Background: a stacker's forks hang on two leaf chains, each of which turns over a wheel at the top of the moving mast. This part is that wheel.

Requirements, with z = 0 at the bearing's inner end face and z pointing outward along the shaft:
- Bearing 6307: 80 mm outside, 21 mm wide, filling z = 0 to 21.
- Chain: 18 mm high, under 24 mm wide, centred at z = 12. Its centreline must run 59 mm from the shaft's axis, to line up with its anchors.
- Each strand pulls 7.6 kN, so the wheel carries 15.2 kN, at under 10 rpm.
- The chain must not wander sideways.
- A block's side face lies at z = -13, another pulley begins at z = 77, and a plate passes 75 mm above the axis.
- Indoors, lightly oiled; 400 a year.

The chain's line fixes the tread: 2 x 59 - 18 = 100 mm in diameter. Rims 120 mm across and 4 mm thick keep the chain on it, with 26 mm between them. They stay 15 mm below the plate.

The wheel is turned from C45 hollow bar, with tread and bearing seat cut in one set-up so that they run true to each other. The seat is 0.01 mm under the bearing's 80 mm, because the outer ring turns with the wheel and must not creep. A shoulder with a 70 mm bore stops the bearing at z = 0, and a circlip in an 83.5 mm groove holds it at z = 21. Over that groove there is still 8 mm of steel under the tread.

The body runs from z = -5 to 29, so the tread's middle falls on the chain at z = 12. That is only 1.5 mm from the bearing's middle, and the load hardly tilts it.

CAD program (CadQuery, mm):

```python
"""Sheave."""

import cadquery as cq

SNUG = 0.01  # interference of bearing seats
B6307 = (35, 80, 21)
CLIP_80 = (83.5, 2.5, 2.65)
SHEAVE_D = 120
SHEAVE_TREAD = 100
SHEAVE_W = 34
SHEAVE_RIM = 4
SHEAVE_SHOULDER = 5


def half_section(points):
    """The sketch of a turned piece from its (diameter, z) corners."""
    return cq.Workplane("XZ").polyline([(d / 2, z) for d, z in points]).close()


low, high, seat, width = -SHEAVE_SHOULDER, SHEAVE_W - SHEAVE_SHOULDER, B6307[1] - SNUG, B6307[2]
inside = [(seat + 2, high), (seat, high - 1), (seat, width + CLIP_80[2]), (CLIP_80[0], width + CLIP_80[2]), (CLIP_80[0], width), (seat, width), (seat, 0), (70, 0), (70, low)]
outside = [(SHEAVE_D, low), (SHEAVE_D, low + SHEAVE_RIM), (SHEAVE_TREAD, low + SHEAVE_RIM), (SHEAVE_TREAD, high - SHEAVE_RIM), (SHEAVE_D, high - SHEAVE_RIM), (SHEAVE_D, high)]
sheave = half_section(inside + outside).revolve(360, (0, 0, 0), (0, 1, 0))

result = sheave
```
